A camera housing on an outdoor spraying drone is open at the back and needs closing against mist and water, 1,000 times a year. The opening is 93 x 23 mm with 8.5 mm corner radii, and its sides close in by 2° each as they go deeper; the camera's own parts begin 15 mm inside. A twisted lead of four thin wires, about 3 mm thick, leaves 4 mm below the middle of the opening, and the first millimetre of depth must stay free so that water behind the housing can drain. The lead then runs through a rubber grommet, whose 14 mm lip stands 1.25 mm into the opening.

This is a flat plug with a lead through it, so I cut it from EPDM sheet on a steel-rule die. A moulded plug would need its own tool and do nothing more here.

The outline equals the opening at its mouth, 93 x 23 mm with 8.5 mm corners. Pushed in 1.3 mm, just clear of the grommet's lip, it meets sides that have closed in by up to 0.3 mm overall, while the drainage gap stays open. A steel-rule die cuts rubber of this length only to about half a millimetre, so the plug may be lightly squeezed or a little loose. A bead of sealant all round must therefore seal its edge as well as hold it.

At 3 mm thick it stands up in the opening without a frame and stays far from the camera's parts. The single 3 mm hole sits 4 mm below the middle and closes round the lead. The gaps between the four wires still need a dab of sealant.

The model, in CadQuery:

```python
"""Nose seal."""

import cadquery as cq

NOSE_Z = 23
NOSE_PORT_Z = 19
NOSE_W = 98
NOSE_H = 28
NOSE_WALL = 2.5
NOSE_SEAL_T = 3
NOSE_SEAL_HOLE = 3

NOSE_SEAL_ROUND = 11 - NOSE_WALL

seal = (
    cq.Workplane("XY")
    .rect(NOSE_W - 2 * NOSE_WALL, NOSE_H - 2 * NOSE_WALL)
    .extrude(NOSE_SEAL_T)
    .edges("|Z")
    .fillet(NOSE_SEAL_ROUND)
    .faces(">Z")
    .workplane(origin=(0, 0, 0))
    .pushPoints([(0, NOSE_PORT_Z - NOSE_Z)])
    .hole(NOSE_SEAL_HOLE)
)

result = seal
```
